The upper end of an air cylinder hangs in two pillow blocks on the inner side of a platform's frame. This part joins one pillow block to the frame. Sizes in mm: r from the machine's axis, z above the floor.
- The frame's beam is a 100 square steel box from r = 723 to 823, z = 1723 to 1823. Its top must stay free.
- The pillow block's foot, 165 high and 48 wide, stands upright at r = 640, centred on z = 1731.5. Its two M14 screws lie 60.5 above and below, and reach 20.5 into the part.
- The bearing's axis is 42.9 further in.
- Each part takes up to 4.9 kN, upward and 18° inward.
- Two parts stand 244 apart and must face the same way.
- The frame is stress relieved and painted as one; 216 a year.

The load sits well inside the beam and tries to roll it, so the lug grips two of its faces: it runs under the full 100 mm width and up the inner side to z = 1815. I flame-cut this hook from 50 mm S355 and weld it on. The thickness gives the 48 mm foot a full seat and leaves good walls beside the M14 threads, which are 24 deep.

Suppose that only the part under the beam held. At r = 723 it is 75 high and 50 wide, and the bearing's force bends it with some 520 N m: 11 MPa. The outer lower corner carries little and is cut off.

A flame-cut edge is too rough for a bearing seat. It is faced while the lug is loose, and a jig holds each pair by these faces for welding. The threads follow afterwards, from a template.

The part in build123d (millimetres):

```python
"""Cylinder lug, drawn lying flat: x is r, y is the height above the floor, and z runs through the thickness."""

from build123d import *

PITCH = {3: 0.5, 4: 0.7, 5: 0.8, 6: 1, 8: 1.25, 10: 1.5, 12: 1.75, 14: 2, 16: 2, 20: 2.5}
TOP = (Align.CENTER, Align.CENTER, Align.MAX)
PILLOW_BOLTS = 121
BOX = 100
FRAME_Z = 1723
SIDE_R = 823
LUG_T, LUG_R, LUG_Z, LUG_TOP, LUG_NOSE = 50, 640, 1648, 1815, 46
LUG_BOLT_Z = (LUG_Z + LUG_TOP) / 2


def outline(points, corner=0, plane=Plane.XY):
    area = sum(a[0] * b[1] - b[0] * a[1] for a, b in zip(points, [*points[1:], points[0]]))
    with BuildSketch(plane) as flat:
        Polygon(*(points if area > 0 else points[::-1]), align=None)
        if corner:
            fillet(flat.vertices(), corner)
    return flat.sketch


def drill(places, d, depth):
    with Locations(*places):
        Cylinder(d / 2, depth, align=TOP, mode=Mode.SUBTRACT)


def tap(places, d, depth):
    """Blind threads, with the drill's hole two pitches deeper."""
    drill(places, d, depth)
    drill(places, d - PITCH[d], depth + 2 * PITCH[d])


LUG_OUTLINE = [(LUG_R, LUG_Z), (SIDE_R - LUG_NOSE, LUG_Z), (SIDE_R, LUG_Z + LUG_NOSE), (SIDE_R, FRAME_Z), (SIDE_R - BOX, FRAME_Z), (SIDE_R - BOX, LUG_TOP),
               (LUG_R, LUG_TOP)]
LUG_HOLES = [Pos(LUG_R, LUG_BOLT_Z + k * PILLOW_BOLTS / 2, LUG_T / 2) * Rot(0, -90, 0) for k in (-1, 1)]

with BuildPart() as lug:
    extrude(outline(LUG_OUTLINE), LUG_T)
    tap(LUG_HOLES, 14, 24)

result = lug.part
```
